- Holds two lead-mounted sockets inside a robot's forearm, so that the wrist motor can be unplugged there.
- Power socket: body 11 × 9 mm, rear collar 12.6 × 10.6. Encoder socket: body 12 × 7, rear collar 13.6 × 8.6. Both snap in from behind and grip a wall of 1.2 to 1.3 mm; they then stand 12 mm in front of it and 4 mm behind.
- Their plugs, as large as the socket bodies, come from the front, parallel to the mounting pad.
- Pad: flat, about 29 mm wide and 12 long, in a clear space of 35 × 18; in front of this and behind it, the forearm is open for sockets, plugs and leads. Two M3 threads lie 18 mm apart across its width, 4 mm from its edge on the plugs' side.
- A cover lies 20 mm above the pad.
- Load: plugs pushed and pulled by hand; the arm shakes.
- Dry inside, some oil mist. 800 needed yearly.

The sockets' snap arms fix the wall, so I take 1.21 mm DC01 sheet, laser-cut, bent once and zinc-plated.

The upright is 31 mm wide and 17.5 high, under the cover. The sockets sit side by side at 14 mm pitch, which leaves 0.9 mm between their collars. Their windows are 0.2 mm larger than the bodies, with 2.3 mm of steel between them. Their centres lie 10.5 mm above the pad, so the power socket's underside is at 6 mm and passes over the M3 button heads, which end near 2.9 mm.

The foot is 14 mm long and points to the plug side, where a driver reaches its two 3.4 mm holes as long as the sockets are out. The bracket is therefore screwed down first: once snapped in, the sockets cover both screws, and must come out again before it can be taken off. The inside bend radius equals the sheet's thickness, and the windows start well above the bend.

The model, in CadQuery:

```python
"""Forearm bracket."""

import cadquery as cq

LIGHT = 1.21
CLEAR = {2.5: 2.9, 3: 3.4, 4: 4.5, 5: 5.5, 6: 6.6, 8: 9, 10: 11}
POWER = (11, 9)
ENCODER = (12, 7)
PLUG_PITCH = 14
BRACKET_FOOT = 14
BRACKET_CORNER = 3
LOW_ROW = 10.5
LANE_BRACKET = (31, 17.5, [(9, -9), (9, 9)], [(-PLUG_PITCH / 2, LOW_ROW)], [(PLUG_PITCH / 2, LOW_ROW)])


def bracket_openings(power, encoder, depth):
    """In its upright, by (across, height)."""
    return [
        cq.Workplane("YZ")
        .center(*spot)
        .rect(plug_width + 0.2, plug_thickness + 0.2)
        .extrude(depth)
        .edges("|X")
        .fillet(0.3)
        for (plug_width, plug_thickness), spots in ((POWER, power), (ENCODER, encoder))
        for spot in spots
    ]


width, height, screws, power, encoder = LANE_BRACKET

t, half = LIGHT, width / 2
angle = (
    cq.Workplane("XZ")
    .polyline([(0, 0), (BRACKET_FOOT, 0), (BRACKET_FOOT, t), (t, t), (t, height), (0, height)])
    .close()
    .extrude(half, both=True)
)
angle = angle.edges("|Y").edges(cq.selectors.NearestToPointSelector((t, 0, t))).fillet(t)
angle = angle.edges("|Y").edges(cq.selectors.NearestToPointSelector((0, 0, 0))).fillet(2 * t)
angle = angle.edges("(|X and >Z) or (|Z and >X)").fillet(BRACKET_CORNER)

for opening in bracket_openings(power, encoder, t):
    angle = angle.cut(opening)

result = (
    angle.copyWorkplane(cq.Workplane("XY", origin=(0, 0, t)))
    .pushPoints(screws)
    .hole(CLEAR[3], t)
)
```
